The underside of a palm-sized servo has to close the case, clamp the cable boot and draw heat from the circuit board. Heights are from the underside, x from the body's middle, in mm.

- Case above: 40×20 outline, joint at z 6, with a recess 37.4×17.4, corners clipped 5.7 and then rounded 3.2, up to z 7; a 0.6 seal cord lies round the recess
- Board underside at z 8.6; a soft pad 6×8×1 at x 6.8 must be squeezed by 0.25 against it
- Boot neck 5.7 wide, 3.0 high, centred at z 4.65 in the end at x −20, to be squeezed on all sides
- Wires up to 1.2 thick run between boot and board, below the motor at z 7
- Four M2×25 cap screws at ±17.5, ±7.5, heads 3.8×2, nothing proud of the underside; their threads start at z 23 and are 5 deep
- Splashes and mud; 20,000 a year

Heat rules out a plain plastic lid, so the cover is die-cast in A380, with its tray and pedestal cast in.

The pedestal rises to z 7.85. With the board at 8.6, that leaves 0.75 mm for the 1 mm pad, which is the squeeze asked for. Around it, the tray goes down to a 1 mm floor and gives the wires their room. Draft of 3° lets the casting leave the die, and the tray's roots have 0.8 mm radii.

A lip 0.8 mm high and 0.8 mm thick enters the case with 0.05 mm of play and backs the seal. It is milled, as are the joint face and the boot's notch. The notch is 5.4 × 2.7 mm, so it squeezes the neck by 0.15 mm a side.

Screw seats at z 2.2 sink the heads by 0.2 mm and put 4.2 mm of screw into the thread. They leave only 0.45 mm of wall outside the heads, which carries no load.

The part in FreeCAD (millimetres):

```python
"""Bottom cover."""

import math

import FreeCAD as App
import Part
from FreeCAD import Vector

BODY_L, BODY_W, BODY_CHAMFER = 40, 20, 1
DRAFT, CAST_R = 3, 0.8  # the upright sides are milled; what stays as cast has draft, and inside the case a radius at its root
BOOT_Z = 4.65
BOOT_L = 7
SMALL_LEAD_IN = 0.2
LOWER_JOINT_Z = 6
LOWER_ROOM = (37.4, 17.4, 5.7, 3.2)
LIP_H, LIP_T, LIP_PLAY, COVER_FLOOR = 0.8, 0.8, 0.05, 1
PEDESTAL_X, PEDESTAL_L, PEDESTAL_W, PEDESTAL_R, PAD_T, PAD_SQUEEZE = 6.8, 6, 8, 1.5, 1, 0.25
NOTCH_W = 5.4
SCREW_X = 17.5
SCREW_Y = 7.5
SCREW_HOLE = 2.2
SCREW_SEAT_D = 4.1
SCREW_SEAT_Z = 2.2
BOARD_Z = 8.6
PEDESTAL_Z = BOARD_Z + PAD_SQUEEZE - PAD_T
NOTCH_Z = 2 * BOOT_Z - LOWER_JOINT_Z
TRAY_INSET = LIP_PLAY + LIP_T
CORNERS = ((1, 1), (-1, 1), (-1, -1), (1, -1))
CASE_SCREWS = [(i * SCREW_X, j * SCREW_Y) for i, j in CORNERS]


def rounded(points, radius):
    """A closed wire through the points, with its corners rounded."""
    arcs = []
    for i, p in enumerate(points):
        u = (points[i - 1] - p).normalize()
        v = (points[(i + 1) % len(points)] - p).normalize()
        half = u.getAngle(v) / 2
        t = radius / math.tan(half)
        middle = p + (u + v).normalize() * (radius / math.sin(half) - radius)
        arcs.append((p + u * t, middle, p + v * t))
    edges = []
    for i, arc in enumerate(arcs):
        edges.append(Part.Arc(*arc).toShape())
        edges.append(Part.LineSegment(arc[2], arcs[(i + 1) % len(arcs)][0]).toShape())
    return Part.Wire(edges)


def clipped(length, width, clip, radius=0, inset=0, z=0):
    """A rectangle with its corners clipped at 45 degrees and rounded, set in by inset all round."""
    x, y = length / 2 - inset, width / 2 - inset
    c = clip - inset * (2 - math.sqrt(2))
    points = [
        Vector(x, c - y, z), Vector(x, y - c, z),
        Vector(x - c, y, z), Vector(c - x, y, z),
        Vector(-x, y - c, z), Vector(-x, c - y, z),
        Vector(c - x, -y, z), Vector(x - c, -y, z),
    ]
    if radius > max(inset, 0):
        return rounded(points, radius - inset)
    return Part.makePolygon(points + points[:1])


def tray_outline(inset, z):
    return clipped(*LOWER_ROOM, TRAY_INSET + inset, z)


def pedestal_outline(inset, z):
    x, y = PEDESTAL_L / 2 - inset, PEDESTAL_W / 2 - inset
    return rounded([Vector(PEDESTAL_X + i * x, j * y, z) for i, j in CORNERS], PEDESTAL_R - inset)


def drafted(outline, z0, z1, at, angle=DRAFT):
    """A solid that narrows by its draft from z0 to z1. It has the outline at the height at."""
    slope = math.copysign(math.tan(math.radians(angle)), z1 - z0)
    return Part.makeLoft([outline((z - at) * slope, z) for z in sorted((z0, z1))], True, True)


cover = Part.Face(clipped(BODY_L, BODY_W, BODY_CHAMFER)).extrude(Vector(0, 0, LOWER_JOINT_Z))

# lip
lip_top = LOWER_JOINT_Z + LIP_H
lip = Part.Face(clipped(*LOWER_ROOM, LIP_PLAY, LOWER_JOINT_Z)).extrude(Vector(0, 0, LIP_H))
lip = lip.makeChamfer(SMALL_LEAD_IN, [e for e in lip.Edges if e.CenterOfMass.z > lip_top - 0.01])
cover = cover.fuse(lip)

# The bottom cover's room, round the pedestal that takes the board's heat
cover = cover.cut(drafted(tray_outline, PEDESTAL_Z, COVER_FLOOR, at=lip_top))
cover = cover.fuse(drafted(pedestal_outline, COVER_FLOOR, PEDESTAL_Z, at=PEDESTAL_Z)).removeSplitter()
cover = cover.makeFillet(CAST_R, [e for e in cover.Edges if abs(e.CenterOfMass.z - COVER_FLOOR) < 0.01])

# notch for the boot
cover = cover.cut(Part.makeBox(
    2 * BOOT_L, NOTCH_W, LOWER_JOINT_Z,
    Vector(-BODY_L / 2 - BOOT_L, -NOTCH_W / 2, NOTCH_Z),
))

for x, y in CASE_SCREWS:
    cover = cover.cut(Part.makeCylinder(SCREW_HOLE / 2, LOWER_JOINT_Z, Vector(x, y, 0)))
    cover = cover.cut(Part.makeCylinder(SCREW_SEAT_D / 2, SCREW_SEAT_Z, Vector(x, y, 0)))

result = cover.removeSplitter()
Part.show(result)
```
